Each arm of a drone is a 22 mm aluminium tube propped by a stay that comes down from a mast and meets the arm at 28.6°. The part wanted joins the two: the stay's end has a flat that lies in the arm's upright middle plane, with an M4 thread 25 mm above the arm's axis, and pushes with up to 365 N, of which 320 N act along the arm. At assembly the joint is slid along the arm until the motors are level, and then has to stay put outdoors, under vibration. The yearly number is 480.

The joint must be adjustable, so it can't be pinned; it grips by friction. I mill a slit ring in 6061-T6, 27 mm outside and 10 mm wide, so the whole outline is one profile.

Two ears below close the 1 mm slit with an M3 screw, 17.5 mm from the axis. The near ear has a clearance hole. The far one is 6 mm thick and tapped, so no nut is needed, but the screw must have thread lock: if vibration loosens it, the grip is gone. At 1,000 N of screw force and a friction of 0.15, the grip is roughly 700 N against the 320 N needed, which is to be tested.

A 4 mm lug rises on one side of the middle plane, so the stay's flat lies against it. Its 4.5 mm hole takes the M4 screw, which gets thread lock too. Where the lug leaves the ring, 320 N × 12 mm on a 4 × 10 mm section gives about 60 MPa; the push across the arm adds less than 20. Fillets of 2.2 mm ease that corner.

The model, in build123d:

```python
"""Stay collar."""

import math
from build123d import *

M3 = 3
M3_CLEAR = 3.4
M4_CLEAR = 4.5
SLIT = 1
LEAD_IN = 0.3
ARM_D = 22
COLLAR_D = 27
COLLAR_T = 10
COLLAR_FILLET = 2.2
LUG_T, LUG_Z, EAR_Y, EAR_Z, COLLAR_END = 4, 25, (-6.5, 4), -17.5, 5
ON_FLOOR = (Align.CENTER, Align.CENTER, Align.MIN)
HANGING = (Align.CENTER, Align.CENTER, Align.MAX)
HEAD_TO_Y = Rot(-90, 0, 0)


def collar_outline():
    with BuildSketch() as outline:
        Circle(COLLAR_D / 2)
        Rectangle(LUG_T, LUG_Z + COLLAR_END, align=(Align.MAX, Align.MIN))
        with Locations((EAR_Y[0], 0)):
            Rectangle(EAR_Y[1] - EAR_Y[0], COLLAR_END - EAR_Z, align=(Align.MIN, Align.MAX))
        fillet(outline.vertices().filter_by(lambda v: abs(math.hypot(v.X, v.Y) - COLLAR_D / 2) < 0.01 and abs(v.Y) > 1), COLLAR_FILLET)
    return outline.sketch


with BuildPart() as collar:
    with BuildSketch(Plane.YZ):
        add(collar_outline())
        Circle(ARM_D / 2, mode=Mode.SUBTRACT)
    extrude(amount=COLLAR_T / 2, both=True)
    chamfer(collar.edges().filter_by(GeomType.CIRCLE).filter_by(lambda e: abs(e.radius - ARM_D / 2) < 0.01), LEAD_IN)
    Box(2 * COLLAR_T, SLIT, COLLAR_D, align=HANGING, mode=Mode.SUBTRACT)
    with Locations(Pos(0, 0, LUG_Z) * HEAD_TO_Y):
        Cylinder(M4_CLEAR / 2, COLLAR_D, mode=Mode.SUBTRACT)
    with Locations(Pos(0, 0, EAR_Z) * HEAD_TO_Y):
        Cylinder(M3_CLEAR / 2, COLLAR_T, align=ON_FLOOR, mode=Mode.SUBTRACT)
        Cylinder(M3 / 2, COLLAR_T, align=HANGING, mode=Mode.SUBTRACT)

result = collar.part
```
